This plate closes the rear of a transfer cart below its frame, while an operator still reaches the controls behind it. Positions are across from the middle, seen from behind, and up from the floor.

- Rounded corner posts begin at 975 each side; the frame's rail begins at 400. Ground clearance is 50.
- Upright posts, centred at 950 each side, have M6 threads at 90, 225 and 370. Screw heads must be flush.
- Controls on a recessed panel fill a field from 637 to 882 across and 115 to 342 up.
- A 50 mm isolator knob at -40, 190 is turned by hand; it ends level with the plate's inner face.
- Hooks and stiffening ribs are welded on behind.
- It must take knocks from loads and trucks. Hands will touch all edges.
- 40 a year.

Knocks and flush screws both ask for real thickness, so this is a flat 6 mm plate in S235. A countersink for an M6 head is about 3.5 mm deep and still leaves a solid land under it.

The plate measures 1,948 x 347 mm. That leaves 1 mm to each corner post and a 3 mm seam under the rail, and the lower edge ends at the ground clearance. Six screws hold it, three at each end.

One opening of 270 x 250 mm, with 15 mm corners, frames all the controls with at least 10 mm to spare. A 90 mm round hole leaves 20 mm round the isolator's knob for fingertips.

Everything is laser-cut from one flat sheet and then countersunk. The outline and both openings have their edges broken by 0.5 mm, which also helps the paint to hold.

The model, in build123d:

```python
"""Rear cover."""

from build123d import *

def grid(xs, ys):
    return [(x, y) for x in xs for y in ys]


def both(size):
    return -size, size


WIDTH = 2200
HEIGHT = 600
GROUND_GAP = 50
CORNER_R = 125
SIDE_X = WIDTH / 2
CORNER_X = SIDE_X - CORNER_R
DECK_T = 20
RAIL_H = 180
UNDER_DECK = HEIGHT - DECK_T
UNDER_FRAME = UNDER_DECK - RAIL_H
SKIRT_T = 6
SEAM = 3
EDGE_BREAK = 0.5  # ground at 45 degrees on the cut edges that a hand meets, before painting
SKIRT_TOP = UNDER_FRAME - SEAM
POST_W = 50
COVER_SCREW_Z = (90, 225, 370)
END_POST_X = CORNER_X - POST_W / 2
GROMMET_HOLE = 32
PANEL = {"Warning light": (780, 315), "Aerial": (860, 315), "Reset switch": (670, 230), "Stop switch": (760, 230), "Pendant socket": (850, 230), "Gauge": (680, 150)}
ISOLATOR_A = -40
ISOLATOR_UP = 190
CLEAR = {3: 3.2, 5: 5.5, 6: 6.6, 8: 9, 10: 11, 12: 13.5, 16: 17.5, 20: 22}
COUNTERSINK = {6: 13.5, 12: 27}


def outline(corners):
    """A sketch through corners (x, y), each rounded by its third size if it has one."""
    with BuildSketch() as sketch:
        with BuildLine():
            Polyline(*[corner[:2] for corner in corners], close=True)
        make_face()
        for x, y, *radius in corners:
            if radius:
                fillet(sketch.vertices().sort_by_distance((x, y, 0))[0], radius[0])
    return sketch.sketch


def oblong(x0, x1, y0, y1):
    return outline([(x0, y0), (x1, y0), (x1, y1), (x0, y1)])


def cut_edges(plate):
    """The rims of a plate's outline and openings on both faces, without the holes that a screw, button or grommet fills."""
    rims = [wire for face in plate.faces().filter_by(Plane.XY) for wire in face.wires()]
    return [edge for rim in rims if round(rim.bounding_box().size.X) > GROMMET_HOLE for edge in rim.edges()]


def screwed_cover(start, end, posts):
    with BuildPart() as cover:
        extrude(oblong(start + 1, end - 1, GROUND_GAP, SKIRT_TOP), SKIRT_T / 2, both=True)
        with Locations(Plane.XY.offset(SKIRT_T / 2)), Locations(grid(posts, COVER_SCREW_Z)):
            CounterSinkHole(CLEAR[6] / 2, COUNTERSINK[6] / 2, counter_sink_angle=90)
    return cover.part


# Openings for the control panel and the isolator
with BuildPart() as cover:
    add(screwed_cover(-CORNER_X, CORNER_X, both(END_POST_X)))
    with BuildSketch():
        with Locations(PANEL["Stop switch"]):
            RectangleRounded(270, 250, 15)
        with Locations((ISOLATOR_A, ISOLATOR_UP)):
            Circle(90 / 2)
    extrude(amount=SKIRT_T, both=True, mode=Mode.SUBTRACT)
    chamfer(cut_edges(cover), EDGE_BREAK)

result = cover.part
```
